A firefighting drone stands on two of these, one each side, and in flight they also carry its equipment rack. All points lie in one plane that leans 14° from upright. The datum is the middle of the first of two sockets in line under the airframe, each 50 mm long with a 25 mm bore; the second is 117 mm further forward. Both are loose until they are bolted up together with the tube. The rack stands on two 30 mm long clamps, also for 25 mm, on a level stretch 572 mm down the plane, at 80 mm ahead and behind. In flight the rear clamp pulls down with up to 700 N and the front one with next to nothing. The feet must reach at least 75 mm lower than the clamps, and touch the ground at least 260 mm ahead and 320 mm behind. It lands on rough yards, in the wet. The yearly need is 120.

One bent tube can be leg, skid and rack support at once, with no welds to soften it. The ends face each other 60 mm apart, so that each socket can be slid onto its end through this gap before it is bolted up. From one end to the other the tube runs down, along the ground, up over a raised middle for the clamps, and back up.

The diameter is given as 25 mm, so the wall sets the strength. Taken as a plain beam between skid ends 455 mm behind and 355 mm ahead, the rear clamp's load gives 376 N × 0.375 m = 141 N m. With a 3 mm wall that is 138 MPa, well below what aged 6061 bears. The continuous corners help further.

The middle lies 91 mm above the skids in the plane. All eight bends share a 50 mm radius, so one bending tool serves. The tube is bent soft, because hardened 6061 may crack at this radius. Afterwards it is solution treated, quenched, straightened and aged; ageing alone would leave it soft. Anodising follows.

The part in OpenSCAD (millimetres):

```openscad
// Leg frame, drawn flat: x points forward, y up the leaning plane from the skids' middle line. The brief's datum is at (0, 663).

$fn = 96;

LEG_D = 25;
LEG_WALL = 3;
LEG_BEND = 50;
LEG_H = 663;
LEG_RISE = 91;
LEG_PATH = [[28, LEG_H], [-72, LEG_H], [-455, 0], [-215, 0], [-135, LEG_RISE], [135, LEG_RISE], [215, 0], [355, 0], [225, LEG_H], [88, LEG_H]];

function unit(v) = v / norm(v);
function heading(v) = atan2(v[1], v[0]);
function left(a) = [-sin(a), cos(a)];

// Stations [point, heading] along the bend at corner b, between a and c
function bend(a, b, c, radius) =
    let (
        d0 = unit(b - a),
        d1 = unit(c - b),
        turn = atan2(cross(d0, d1), d0 * d1),
        side = sign(turn),
        a0 = heading(d0),
        centre = b - d0 * radius * tan(abs(turn) / 2) + side * radius * left(a0),
        steps = ceil(abs(turn) * $fn / 360)
    )
    [for (i = [0 : steps])
        let (h = a0 + turn * i / steps)
        [centre - side * radius * left(h), h]];

// Stations along a polyline with rounded corners
function fillet_polyline(pts, radius) =
    let (last = len(pts) - 1)
    concat(
        [[pts[0], heading(pts[1] - pts[0])]],
        [for (i = [1 : last - 1])
            each bend(pts[i - 1], pts[i], pts[i + 1], radius)],
        [[pts[last], heading(pts[last] - pts[last - 1])]]
    );

module tube_along(path, d, wall) {
    n = $fn;
    last = len(path) - 1;

    // Each station has an outer ring (k = 0) and an inner ring (k = 1)
    function id(i, k, j) = (2 * i + k) * n + j % n;

    points = [
        for (s = path, r = [d / 2, d / 2 - wall], j = [0 : n - 1])
            let (
                b = 360 * j / n,
                p = s[0] + r * cos(b) * left(s[1])
            )
            [p[0], p[1], r * sin(b)]
    ];

    faces = concat(
        // outer skin
        [for (i = [0 : last - 1], j = [0 : n - 1])
            [id(i, 0, j), id(i + 1, 0, j), id(i + 1, 0, j + 1), id(i, 0, j + 1)]],
        // bore
        [for (i = [0 : last - 1], j = [0 : n - 1])
            [id(i, 1, j + 1), id(i + 1, 1, j + 1), id(i + 1, 1, j), id(i, 1, j)]],
        // open ends
        [for (j = [0 : n - 1])
            [id(0, 0, j), id(0, 0, j + 1), id(0, 1, j + 1), id(0, 1, j)]],
        [for (j = [0 : n - 1])
            [id(last, 1, j), id(last, 1, j + 1), id(last, 0, j + 1), id(last, 0, j)]]
    );

    polyhedron(points = points, faces = faces, convexity = 10);
}

tube_along(fillet_polyline(LEG_PATH, LEG_BEND), LEG_D, LEG_WALL);
```
